- Carries one arm of an animatronic figure at the chest, one plate each side.
- Datum: the axis of an upright steel chest post, 26.9 diameter. The plate sits on the post's outer side.
- A cross shaft of 15 diameter passes 45 mm behind the post's axis. It rocks 27° in a bought flanged bush: seat 17, flange 23, 8 mm long under the flange.
- A guide bar pivots 28 mm ahead of the post's axis and 42 mm lower than the shaft. Its pin is a shoulder screw with an M8 thread 13 long, locked by a thin nut behind.
- Load: up to 1.4 kN on the shaft, when the drive stalls.
- Both plates' bushes must line up.
- 60 a year; damp.

Two pivots on either side of a post ask for one plate across it, so that their spacing of 84.2 mm is held by a single piece. I laser-cut a slot-shaped plate, 38 mm wide with round ends, and weld it to the post between the holes.

The stall load acts 45 mm from the post: 1.4 kN gives 63 N m, and 7.94 mm mild steel on edge takes that at 33 MPa. The thickness also matches the bush's 8 mm body and leaves 5 mm of the screw's thread for the lock nut. Round the 17 mm seat there remain 10.5 mm of metal.

Welding would pull two finished bores out of line. So the plates are welded on a jig pin, and the seat is then reamed and the M8 hole tapped from outside. A small chamfer leads the bush in. The plate is the same from both faces until then, so one blank serves left and right.

The part in FreeCAD (millimetres):

```python
"""Shoulder plate. The origin is on the cross shaft's axis, at the plate's outer face, and not on the post; x runs to the guide bar's pivot, z outward."""

import math
import FreeCAD as App
import Part
from FreeCAD import Vector

THICK = 7.94
ARM_SHAFT_AT, GUIDE_AT, SHOULDER_WIDTH = (-555, -150), (-628, -192), 38
ARM_SHAFT_D = 15
ARM_BUSH = (ARM_SHAFT_D, 17, 23)
LEAD_IN = 0.5

PIN_D = 8  # M8 rod end: bore of the ball, bolt, and thread of the rod

span = math.dist(ARM_SHAFT_AT, GUIDE_AT)
r = SHOULDER_WIDTH / 2
outline = Part.Wire([
    Part.LineSegment(Vector(0, -r, 0), Vector(span, -r, 0)).toShape(),
    Part.Arc(Vector(span, -r, 0), Vector(span + r, 0, 0), Vector(span, r, 0)).toShape(),
    Part.LineSegment(Vector(span, r, 0), Vector(0, r, 0)).toShape(),
    Part.Arc(Vector(0, r, 0), Vector(-r, 0, 0), Vector(0, -r, 0)).toShape(),
])
plate = Part.Face(outline).extrude(Vector(0, 0, -THICK))

bush_r = ARM_BUSH[1] / 2
plate = plate.cut(Part.makeCylinder(bush_r, THICK + 2, Vector(0, 0, -THICK - 1)))  # reamed H7
plate = plate.cut(Part.makeCone(bush_r, bush_r + LEAD_IN, LEAD_IN, Vector(0, 0, -LEAD_IN)))
plate = plate.cut(Part.makeCylinder(PIN_D / 2, THICK + 2, Vector(span, 0, -THICK - 1)))  # tapped M8

result = plate
Part.show(result)
```
